The last joint of a robot arm has its motor inside the wrist and its reducer outside. This part closes the wrist and joins the two on one axis. Datum: that axis on the wrist's front face.

- Wrist face: 83 (x) × 92 mm (y), with a 63 mm square opening. M5 threads, 13 deep, at (±25, ±38). Two Ø4 pins stand out 6 mm at (0, -37.5) and (-6, 37); the second is a diamond pin, free along y.
- Motor, behind: pilot Ø50 × 3, four Ø4.5 holes on Ø70 at 45°.
- Reducer, in front: pilot Ø50 × 4, flange Ø80, six Ø4.5 holes on Ø72, the first on x.
- The reducer's grease must not creep out past either pilot.
- Load: 17 N m tilting from the tool, 44 N m peak torque.
- The joint's zero must be readable at the edge on the -y side.
- Make 400 a year, as light as is sensible.

One through bore of Ø50 takes both pilots, so motor and reducer share an axis without adjustment. The pilots need 3 + 4 mm, and M4 threads in aluminium want about 8 mm, so the plate is 9 mm thick. It is milled from 6061-T6 bar and anodised.

The four motor threads and six reducer threads go right through and miss each other. On each side a recess Ø54.2 × 1.15 surrounds the bore. It presses an O-ring of 1.5 mm cord by almost a quarter, which keeps the grease in.

Four M5 screws hold the plate. Their seats are sunk 3 mm, and their heads pass outside the reducer's Ø80 flange. The peak torque puts 44 / (4 × 0.0455) = 242 N on each, which friction carries. The Ø4 holes only locate.

At 82 × 90 mm the plate stays just inside the wrist's outline. A dimple in its -y edge marks zero.

CAD program (CadQuery, mm):

```python
"""J6 plate."""

import cadquery as cq

CLEAR = {5: 5.5}  # ISO 273, medium
SERVO_PILOT, SERVO_CIRCLE, SERVO_SCREW = 50, 70, 4
J6_CASE_CIRCLE, J6_CASE_SCREW = 72, 4
WRIST_Y = 41.5
WRIST_R = 46
J6_PLATE_T, J6_PLATE_SCREWS = 9, [(-25, -38), (-25, 38), (25, -38), (25, 38)]
PLATE_DOWELS = [(0, 37.5), (-6, -37)]  # they centre J6 on the wrist, one way round
DOWEL_D = 4
J6_PLATE_SINK = 3
J6_SEAL = (1.15, 54.2)  # depth and diameter, for an O-ring 50 x 1.5 round each of the two pilots
BLOCK_EDGE = 0.4

block = (
    cq.Workplane("XY")
    .box(2 * WRIST_Y - 1, 2 * WRIST_R - 2, J6_PLATE_T, centered=(True, True, False))
    .edges("|Z")
    .fillet(10)
    .faces("|Z")
    .edges()
    .chamfer(BLOCK_EDGE)
)

# pilot bore and reducer seal recess
part = (
    block.faces(">Z")
    .workplane(origin=(0, 0, 0))
    .cboreHole(SERVO_PILOT, J6_SEAL[1], J6_SEAL[0])
)

# reducer threads, motor threads
part = (
    part.polarArray(J6_CASE_CIRCLE / 2, 0, 360, 6)
    .hole(J6_CASE_SCREW)
    .polarArray(SERVO_CIRCLE / 2, 45, 360, 4)
    .hole(SERVO_SCREW)
)

# screw holes with their seats, dowel holes
part = (
    part.pushPoints(J6_PLATE_SCREWS)
    .cboreHole(CLEAR[5], 10, J6_PLATE_SINK)
    .pushPoints([(x, -y) for x, y in PLATE_DOWELS])
    .hole(DOWEL_D)
)

# motor seal recess
part = part.cut(cq.Workplane("XY").circle(J6_SEAL[1] / 2).extrude(J6_SEAL[0]))

# zero mark: one of two dimples that face each other across a joint at its zero
zero_mark = (
    cq.Workplane("XZ", origin=(0, 1 - WRIST_R, J6_PLATE_T / 2))
    .circle(1)
    .extrude(-1)
)

result = part.cut(zero_mark)
```
